This part closes the opening in the bottom of a pool cleaner's tray and leads water and dirt in.

- Tray opening: 120 × 216 mm, corner radius 10, its rim 23 mm above the pool floor. Four screw bosses with 2.4 mm holes stand at the corners, 121 × 217 mm apart.
- A rubber flap, 140 × 36 × 1.5 mm, must close the way in by its own weight. Its two 5.6 mm holes are 76 mm apart, on a line 30 mm behind its middle.
- A strip brush clips in and must sweep the floor. Its back is 140 × 5 × 6 mm, its bristles 11 mm long, and the sprung clips at its ends catch behind 2 mm.
- Flow is 71 L/min; pieces of 8 mm must pass.
- Stay at least 9 mm off the floor.
- When the robot is lifted, up to 100 mm of water stands above.
- Sun and chlorinated water; 30,000 a year.

The plate drops in from inside the tray, so water presses its flange, 3 mm wide, onto the rim: 0.001 MPa × 25,900 mm² = 26 N. The four screws carry none of it. ASA stands the sun, and injection moulding forms tub, neck and bosses in one piece.

The neck is 20 × 120 mm at the top. The flap overlaps it by 8 mm at the sides and 10 mm at the ends, and the water passes at 0.49 m/s. Downward the neck flares to 42 × 121 mm.

The brush hangs in a bridge across the middle of the mouth, so dirt enters ahead of it whichever way the robot travels. About 12 mm stays free on each side. With the underside 10 mm above the floor, the bristles are 1 mm longer than the gap and always touch.

Two spigots of 5.4 mm locate the flap. They stand 1.3 mm high, less than the flap's thickness, so that a washer can grip the rubber.

CAD program (FreeCAD, mm):

```python
"""Intake plate."""

import FreeCAD as App
import Part
from FreeCAD import Vector
from math import radians, sqrt, tan

WALL = 2.5
DRAFT = 1.5
RIB_DRAFT = 0.6
SHUT_OFF_DRAFT = 3
PILOT_D = 2.4
CLEAR_D = 3.4
INTAKE_X, INTAKE_L, INTAKE_W, INTAKE_R, INTAKE_RIM_Z, INTAKE_FLOOR_Z = -18, 120, 216, 10, 23, 10
INTAKE_SCREWS = [(INTAKE_X + i * (INTAKE_L / 2 + 0.5), j * (INTAKE_W / 2 + 0.5)) for i in (-1, 1) for j in (-1, 1)]
NECK_X, NECK_L, NECK_W, NECK_Z, MOUTH_L, BRIDGE_ROOM = -8, 20, 120, 36, 42, 13
FLAP_T = 1.5
FLAP_TAB_X = -38
FLAP_TAB_Y = 38
FLAP_SPIGOT_D = 5.4
BRUSH_L = 140
BRUSH_W = 5
BRUSH_TOP_Z = 16
BRUSH_ROOF = 2


def outline(bounds, z, inset=0.0, radius=0.0):
    """A closed rectangle at height z, moved inward by inset, with its corners rounded if radius is given."""
    x0, x1, y0, y1 = bounds
    x0, x1, y0, y1 = x0 + inset, x1 - inset, y0 + inset, y1 - inset
    if not radius:
        return Part.makePolygon([Vector(x0, y0, z), Vector(x1, y0, z), Vector(x1, y1, z), Vector(x0, y1, z), Vector(x0, y0, z)])
    r = max(radius - inset, 0.3)
    k = r * (1 - sqrt(0.5))
    corners = [
        (Vector(x0, y0 + r, z), Vector(x0 + k, y0 + k, z), Vector(x0 + r, y0, z)),
        (Vector(x1 - r, y0, z), Vector(x1 - k, y0 + k, z), Vector(x1, y0 + r, z)),
        (Vector(x1, y1 - r, z), Vector(x1 - k, y1 - k, z), Vector(x1 - r, y1, z)),
        (Vector(x0 + r, y1, z), Vector(x0 + k, y1 - k, z), Vector(x0, y1 - r, z)),
    ]
    edges = []
    for here, after in zip(corners, corners[1:] + corners[:1]):
        edges.append(Part.Arc(*here).toShape())
        edges.append(Part.LineSegment(here[-1], after[0]).toShape())
    return Part.Wire(edges)


def drafted(bounds, z0, z1, inset=0.0, draft=DRAFT, radius=0.0):
    """An extrusion that narrows from z0 toward z1."""
    narrowed = inset + abs(z1 - z0) * tan(radians(draft))
    return Part.makeLoft([outline(bounds, z0, inset, radius), outline(bounds, z1, narrowed, radius)], True, True)


def prism(bounds, z0, z1, inset=0.0, radius=0.0):
    return Part.Face(outline(bounds, z0, inset, radius)).extrude(Vector(0, 0, z1 - z0))


def peg(x, y, d, z0, z1, draft=RIB_DRAFT):
    """A round boss or hole, d across at z0, that narrows toward z1."""
    length = abs(z1 - z0)
    direction = Vector(0, 0, 1 if z1 > z0 else -1)
    return Part.makeCone(d / 2, d / 2 - length * tan(radians(draft)), length, Vector(x, y, z0), direction)


def bore(x, y, d, z0, z1):
    return Part.makeCylinder(d / 2, z1 - z0, Vector(x, y, z0))


def pilot(x, y, mouth, floor):
    """The cored hole for a tapping screw."""
    return peg(x, y, PILOT_D, mouth, floor, RIB_DRAFT)


def centred(length, width, x=0, y=0):
    return x - length / 2, x + length / 2, y - width / 2, y + width / 2


def intake_neck(grown):
    """It flares from the flap's seat to the mouth."""
    ends = [(NECK_Z, centred(NECK_L, NECK_W, NECK_X)), (INTAKE_FLOOR_Z, centred(MOUTH_L, NECK_W + 1, NECK_X))]
    return Part.makeLoft([outline(bounds, z, -grown, 1.5) for z, bounds in ends], True, True)


def over_bridge(length, draft=SHUT_OFF_DRAFT):
    """The middle of the neck, which widens upward from the brush's bridge."""
    rise = (NECK_Z - INTAKE_FLOOR_Z) * tan(radians(draft))
    ends = [(INTAKE_FLOOR_Z, centred(BRIDGE_ROOM, length - 0.6, NECK_X)), (NECK_Z, centred(BRIDGE_ROOM + 2 * rise, length, NECK_X))]
    return Part.makeLoft([outline(bounds, z) for z, bounds in ends], True, True)


def brush_slot():
    """A channel for the brush's back, with a window at each end for its clip."""
    channel = drafted(centred(BRUSH_W, BRUSH_L, NECK_X), INTAKE_FLOOR_Z, BRUSH_TOP_Z + BRUSH_ROOF, -0.25, RIB_DRAFT)
    return channel.cut(drafted(centred(2 * BRUSH_W, BRUSH_L - 6, NECK_X), BRUSH_TOP_Z + BRUSH_ROOF, BRUSH_TOP_Z, draft=SHUT_OFF_DRAFT))


opening = centred(INTAKE_L, INTAKE_W, INTAKE_X)
plate = drafted(opening, INTAKE_RIM_Z, INTAKE_FLOOR_Z, 0.4, 1, INTAKE_R)
plate = plate.fuse(prism(opening, INTAKE_RIM_Z, INTAKE_RIM_Z + WALL, -3, INTAKE_R)).removeSplitter()
plate = plate.fuse([bore(x, y, 11, INTAKE_RIM_Z, INTAKE_RIM_Z + WALL) for x, y in INTAKE_SCREWS]).removeSplitter()
plate = plate.cut(drafted(opening, INTAKE_RIM_Z + WALL, INTAKE_FLOOR_Z + WALL, 2.7, 1, INTAKE_R))
plate = plate.fuse(intake_neck(2.3)).removeSplitter()
plate = plate.cut([*intake_neck(0).cut(over_bridge(2 * NECK_W)).Solids, over_bridge(NECK_W)])
plate = plate.fuse(drafted(centred(BRUSH_W, BRUSH_L, NECK_X), INTAKE_FLOOR_Z, BRUSH_TOP_Z + BRUSH_ROOF, -2.4)).removeSplitter()
plate = plate.cut(brush_slot())
for y in (-FLAP_TAB_Y, FLAP_TAB_Y):
    plate = plate.fuse(peg(FLAP_TAB_X, y, 8, NECK_Z, INTAKE_FLOOR_Z + 1, -RIB_DRAFT))
    plate = plate.fuse(bore(FLAP_TAB_X, y, FLAP_SPIGOT_D, NECK_Z, NECK_Z + FLAP_T - 0.2)).removeSplitter()
    plate = plate.cut(pilot(FLAP_TAB_X, y, NECK_Z + FLAP_T, NECK_Z - 9))
    plate = plate.cut(peg(FLAP_TAB_X, y, 4.6, INTAKE_FLOOR_Z, NECK_Z - 11))
plate = plate.cut([bore(x, y, CLEAR_D, INTAKE_RIM_Z, INTAKE_RIM_Z + WALL) for x, y in INTAKE_SCREWS])

result = plate.removeSplitter()
Part.show(result)
```
